Motor, cells and electronics of a pool cleaner sit in a plastic housing that must stay dry at 2 m depth, and this part seals its lid. The lid has a groove 3.3 mm wide. Its centre line runs 1.5 mm inside a polygon with corners, from the pump's axis, at (±19, −129), (±39.5, −103), (±39.5, −10) and (±16, 27) mm, all rounded to 12 mm. A tongue of the shell, 2.6 mm wide, stops 1.85 mm from the groove's floor when nine screws are tight. Twelve pairs of nibs in the groove leave 2.3 mm between them. The lid is fitted upside down on the line and may be opened for repair. 100,000 a year.

At 2 m the water presses with only 0.2 bar, so the seal needs an even squeeze all round more than a high one. Plastic lids give between their screws, and the gasket has to make up for that.

A round cord of 2.5 mm is squeezed to 1.85 mm, by 26%. Some of this goes as lid and shell bend, and an estimated 18% is left at the worst place, still to be tested. The cord's 4.9 mm² fills 80% of the 6.1 mm² under the tongue, so it has room to spread and the screws don't have to crush it.

It is moulded in silicone, which keeps its spring for years under squeeze, as a closed ring in the groove's own shape. So there is no glued joint to leak and no pull in the corners. The nibs pinch it by 0.2 mm and hold it while the lid is turned over.

CAD program (CadQuery, mm):

```python
"""Pod gasket."""

import cadquery as cq

WALL = 3
POD, POD_CORNER = [(-19, -129), (19, -129), (39.5, -103), (39.5, -10), (16, 27), (-16, 27), (-39.5, -10), (-39.5, -103)], 12
CORD = 2.5


def gasket_line():
    line = cq.Workplane("XY").polyline(POD).close().offset2D(-WALL / 2).val()
    return line.fillet2D(POD_CORNER - WALL / 2, line.Vertices())


path = gasket_line()
result = (
    cq.Workplane(cq.Plane(origin=path.positionAt(0), xDir=(0, 0, 1), normal=path.tangentAt(0)))
    .circle(CORD / 2)
    .sweep(cq.Workplane(obj=path), transition="transformed")
)
```
